A vertical ball screw drives a lift in front of an aluminium plate. This part steadies the screw's upper end and stops the lift there. 300 a year.

Datum: screw axis; z 0 lies 545 mm above the screw's fixed lower bearings; y runs toward the plate, in mm.
- Plate face: y 73. A slot in it ends at z -5; a table begins at z 18.
- Bearing, pressed on the steel screw: 26 outside, 8 wide, from z 0.3. The screw ends at z 10.3.
- The screw must stay parallel to the lift's rails and free to change length, 10 to 40 °C.
- Lift carriage: 12 thick, centred on y 40, top edge at z -8 when stopped. Two bumpers, 12 across and 8 high with M4 studs, meet it at x ±40.
- A sheet baffle hangs from z 0 on a tab 16 wide, y 55 to 72.
- Load: the motor can drive the carriage up with 640 N.

The screw needs sideways guidance here, but no grip along its length. From 20 to 40 °C the aluminium plate outgrows the steel screw by 545 mm x 11.4 millionths x 20 K = 0.12 mm. The bearing's outer ring therefore slides in a plain bore, 9 mm deep, with 0.7 mm free above the ring; a clamped ring would load the bearings.

The support is a 16 mm block of 6061-T6, milled so that bore and rear face are parallel. It fits between slot and table. Two dowels in the rear face put the axis in line with the rails, and two M5 screws hold it.

The bumpers screw in from below, 33 mm in front of the plate. A carriage driven into them tips the block about its upper edge, 8 mm above the screws: 640 x 33 / 8 = 2.6 kN, or 1.3 kN a screw. The baffle has its own M4 thread.

At the plate the block is 100 mm wide. It narrows to 40 mm at the front, where 9 mm of wall remains round the bore.

The model, in build123d:

```python
"""Top support."""

from collections import namedtuple
from build123d import *

DOWN = (0, 0, -1)
BACK = (0, 1, 0)
RIGHT = (1, 0, 0)


def both(size, about=0):
    return (about - size, about + size)


def grid(us, vs):
    return [(u, v) for u in us for v in vs]


PITCH = {2: 0.4, 3: 0.5, 4: 0.7, 5: 0.8, 6: 1, 8: 1.25, 10: 1.5}
SLIP = 0.02
LEAD_IN = 0.5
RAIL_SEAT = 1
DOWEL_D = 4
DOWEL_PROUD = 6
Guide = namedtuple("Guide", "rail_w rail_h pitch screw seat block_w block_l height holes")
LIFT_GUIDE = Guide(15, 15, 60, 4, 9.7, 34, 61, 28, grid(both(13), both(13)))
Bearing = namedtuple("Bearing", "bore outside width inner_land outer_land")
SCREW_BEARING = Bearing(10, 26, 8, 15.1, 15.7)  # 6000
PLATE_T = 12
SADDLE_T = 12
LIFT_RAIL_Y = RAIL_SEAT - PLATE_T
SADDLE_Y = LIFT_RAIL_Y - LIFT_GUIDE.height - SADDLE_T
SCREW_Y = -85
SCREW_WAY = 22
BUMPERS = grid(both(40), [SADDLE_Y + SADDLE_T / 2 - SCREW_Y])
SUPPORT_T = 16
SUPPORT_BOLT_X = both(35)
SUPPORT_W = 100
SUPPORT_NOSE = [(20, -22, 6), (SUPPORT_W / 2, 20, 6)]
SUPPORT_DOWELS = grid(both(20), [SUPPORT_T / 2])
BAFFLE_Y = -30 - SCREW_Y
BAFFLE_SCREWS = [(0, BAFFLE_Y + 10)]
BELOW = (Align.CENTER, Align.CENTER, Align.MAX)
CUT = Mode.SUBTRACT


def lying(origin, along, up):
    return Plane(origin, x_dir=along, z_dir=up).location


def spots(out, level, points):
    """Places on a face that looks along out; points give the two other coordinates, in the order x, y, z."""
    axis = [abs(c) for c in out].index(1)
    return [lying((*p[:axis], level, *p[axis:]), BACK if axis == 0 else RIGHT, out) for p in points]


def mirrored(half):
    """A list of corners from its right half."""
    return [(-p[0], *p[1:]) for p in reversed(half)] + half


def rounded(corners):
    """A face through corners (u, v) or (u, v, radius)."""
    with BuildSketch() as sketch:
        Polygon(*[c[:2] for c in corners], align=None)
        for u, v, radius in (c for c in corners if len(c) == 3):
            fillet(sketch.vertices().sort_by_distance((u, v, 0))[0], radius)
    return sketch.sketch


def disc(d, z0, z1, mode=Mode.ADD):
    with Locations((0, 0, (z0 + z1) / 2)):
        Cylinder(d / 2, abs(z1 - z0), mode=mode)


def drilled(places, d, depth):
    with Locations(*places):
        Cylinder(d / 2, depth, align=BELOW, mode=CUT)


def tapped(places, d, depth):
    """Blind threads; the core hole runs two pitches deeper."""
    drilled(places, d, depth)
    drilled(places, round(d - PITCH[d], 1), depth + 2 * PITCH[d])


def reamed(places, d, depth):
    """Blind seats; the drill runs 0.5 deeper than the reamer."""
    drilled(places, d, depth)
    drilled(places, round(d - 0.2, 1), depth + 0.5)


def bored(places, d, depth):
    """Seats of bearings, bushes and shafts, with a lead-in."""
    drilled(places, d, depth)
    coned(places, d + 2 * LEAD_IN, d)


def dowel_holes(places):
    reamed(places, DOWEL_D + SLIP, DOWEL_PROUD + 1)


def coned(places, d, hole):
    with Locations(*places):
        Cone(hole / 2, d / 2, (d - hole) / 2, align=BELOW, mode=CUT)


def end(out, level):
    return spots(out, level, [(0, 0)])


with BuildPart() as part:
    back = -PLATE_T - SCREW_Y
    with BuildSketch():
        add(rounded(mirrored([*SUPPORT_NOSE, (SUPPORT_W / 2, back)])))
    extrude(amount=SUPPORT_T)
    bored(end(DOWN, 0), SCREW_BEARING.outside, SCREW_BEARING.width + 1)  # H7: the ring floats as plate and screw warm up
    disc(SCREW_WAY, 0, SUPPORT_T, CUT)
    tapped(spots(DOWN, 0, BUMPERS + BAFFLE_SCREWS), 4, 10)
    tapped(spots(BACK, back, grid(SUPPORT_BOLT_X, [SUPPORT_T / 2])), 5, 12)
    dowel_holes(spots(BACK, back, SUPPORT_DOWELS))

result = part.part
```
